A gas-bearing guide of aluminium has a ring-shaped gas channel milled into its underside. This part closes the channel.

- Recess for it in the underside: 186 x 42.6 mm, 1 mm deep, corner radius 7.5 mm.
- The channel lies centred in the recess floor. It is 4.5 mm wide and its outer outline measures 180.5 x 32.5 mm.
- Gas: dry and filtered, up to 6 bar, all day.
- The underside sits on a flat shelf, so nothing may stand proud of it.
- No leak, and no particles or vapour that could reach optics.
- It never has to be opened.
- 80 a year.

With only 1 mm of depth there is no room for screw heads or an O-ring, so the lid is a flat sheet bonded in with low-outgassing epoxy. It is aluminium, so it expands with the guide.

I laser-cut it from 0.8 mm 5052, which leaves it 0.2 mm inside the guide's underside. At 185 x 42 mm it drops into the recess with 0.5 mm to spare at each end. It overlaps the channel by 2.25 mm at the ends and 4.75 mm along the sides.

At 6 bar the gas pushes on about 1,810 mm² of channel with 1,090 N. The remaining 5,900 mm² of bond carries that at 0.18 MPa. Across the 4.5 mm channel the sheet bends with no more than 15 MPa.

CAD program (CadQuery, mm):

```python
"""Y duct lid."""

import cadquery as cq

STROKE = 100
SLIDER = 90
BUFFER_L = 12
DUCT_LID_W = 42
DUCT_LID_T = 0.8

guide_length = STROKE + SLIDER + 2 * BUFFER_L

lid = (
    cq.Workplane("XY")
    .rect(guide_length - 29, DUCT_LID_W)
    .extrude(DUCT_LID_T)
    .edges("|Z")
    .fillet(7.5)
)

result = lid
```
